In a take-out robot, plain rollers press toothed belts round the drive pulleys. This part carries one roller, overhung from an aluminium drive plate.

- The plate has a 12 mm bore, 3 mm deep, with an M8 thread on the same axis.
- The roller turns on two 6001 bearings (12 mm bore, inner rings 17.1 mm outside) with a spacer between them. The stack of inner rings is 30 mm long and begins 6.5 mm from the plate.
- A washer, 16 mm across, closes the stack's outer end.
- The belt's middle runs 21.5 mm from the plate. The belt turns 90 degrees there with up to 880 N in it, so the roller is pushed sideways with about 1,250 N.
- The inner rings must not creep, and the roller must stay square to the plate.
- 2,400 are needed a year.

An overhung roller needs a square, firmly clamped foot, so I make a hollow axle and put one M8 screw through its 8.5 mm bore. It is turned from free-cutting steel and zinc plated.

- The bearing seat is 12 mm in diameter and 29.5 mm long, 0.5 shorter than the stack. The washer therefore clamps the rings and not the axle's end.
- A 16 mm collar backs the first ring. It is smaller than the ring's 17.1 mm, so it can't rub on the seal or the outer ring.
- A flange, 22 mm across and 4 thick, spreads the load on the aluminium. The belt tips the foot with 1,250 x 21.5 = 27 N m; 10 kN of screw force keeps the whole flange, a ring of 22 over 12 mm, pressed to the plate up to 10 x (22² + 12²) / (8 x 22) = 36 N m, so the foot stays square.
- A spigot 2.5 mm long centres the axle without touching the bottom of its bore. It is turned in a collet on the finished seat, to run true with it.

The model, in FreeCAD:

```python
"""Idler axle."""

import FreeCAD as App
import Part
from FreeCAD import Vector

LEAD_IN = 0.5
IDLER_W = 30
IDLER_MID = 21.5
IDLER_FOOT = IDLER_MID - IDLER_W / 2
BEARING_BORE = 12
AXLE_COLLAR = 16
AXLE_FLANGE = (22, 4)
AXLE_SPIGOT = 3
AXLE_BORE = 8.5


def turned(*profile):
    """A revolve about z of (radius, z) corners."""
    points = [Vector(x, 0, z) for x, z in profile]
    section = Part.Face(Part.makePolygon(points + points[:1]))
    return section.revolve(Vector(0, 0, 0), Vector(0, 0, 1), 360)


def make_idler_axle():
    """A screw through it clamps the bearings' inner rings against its collar; the flange spreads the belt's pull on the aluminium."""
    r, collar, top, c = BEARING_BORE / 2, AXLE_COLLAR / 2, IDLER_FOOT + IDLER_W - 0.5, LEAD_IN
    spigot, foot, rim, step = r - 0.01, LEAD_IN - AXLE_SPIGOT, AXLE_FLANGE[0] / 2, AXLE_FLANGE[1]
    return turned((AXLE_BORE / 2, foot), (spigot - c, foot), (spigot, foot + c), (spigot, 0), (rim, 0), (rim, step), (collar, step), (collar, IDLER_FOOT),
                  (r, IDLER_FOOT), (r, top - c), (r - c, top), (AXLE_BORE / 2, top))


result = make_idler_axle()
Part.show(result)
```
